- Keeps 96 O-rings in their seats on top of a pipetting head's cylinder block while the pistons slide through them. It is also the pistons' lower stop.
- Block: top face 156 × 104 mm. The seats are 7.7 mm wide, open at the top, in 12 × 8 at 9 mm pitch about the centre.
- Pistons: 6 mm in diameter. Rising, they drag the rings upward.
- Above: the plate that drives the pistons, 150 × 82 mm. At zero its flat underside is 10 mm above the block, and it must be stopped 6 mm lower. A stalled drive presses with about 940 N.
- Ejector bolts with 10 mm heads move up and down at (±62, ±30) mm from the centre.
- Indoors, 15 to 32 °C; 150 a year.

The thickness follows from the stop: 10 mm of space less 6 mm of travel leaves a plate of 4 mm. The driving plate lands flat on it, so a stall spreads over about 6,200 mm² and gives 940 / 6,200 = 0.15 MPa.

Each piston passes through a 6.3 mm hole with 0.15 mm all round, once the plate is centred. The 3.4 mm screw holes alone would let it shift 0.2 mm and rub the pistons. So before the screws are tightened, 6.15 mm pins with rounded ends go through two opposite corner holes into the block's 6.2 mm bores; they hold the shift to 0.025 + 0.075 = 0.1 mm, and are then drawn out. The hole's rim still covers 0.7 − 0.1 = 0.6 mm of the seat on its narrow side, enough to keep the ring from following the piston out.

The six M3 screws stand in two rows, 46 mm from the centreline. Their heads begin at 43.25 mm and the driving plate ends at 41 mm, so it comes down between them. At 112 mm long, the gland plate ends 1 mm short of the ejector bolts' heads.

With 96 holes only 2.7 mm apart, I mill it from 6061-T6 plate, so that holes and outline share one datum, and anodise it.

The model, in CadQuery:

```python
"""Gland plate."""

import cadquery as cq

WELL_PITCH = 9
GLAND = 4
CLEAR = {3: 3.4, 4: 4.5, 5: 5.5, 6: 6.6}

result = (
    cq.Workplane("XY")
    .rect(112, 102)
    .extrude(GLAND)
    .edges("|Z")
    .fillet(3)
    .faces(">Z")
    .workplane(origin=(0, 0, GLAND))
    .rarray(44, 92, 3, 2)
    .hole(CLEAR[3])
    .faces(">Z")
    .workplane(origin=(0, 0, GLAND))
    .rarray(WELL_PITCH, WELL_PITCH, 12, 8)
    .hole(6.3)
)
```
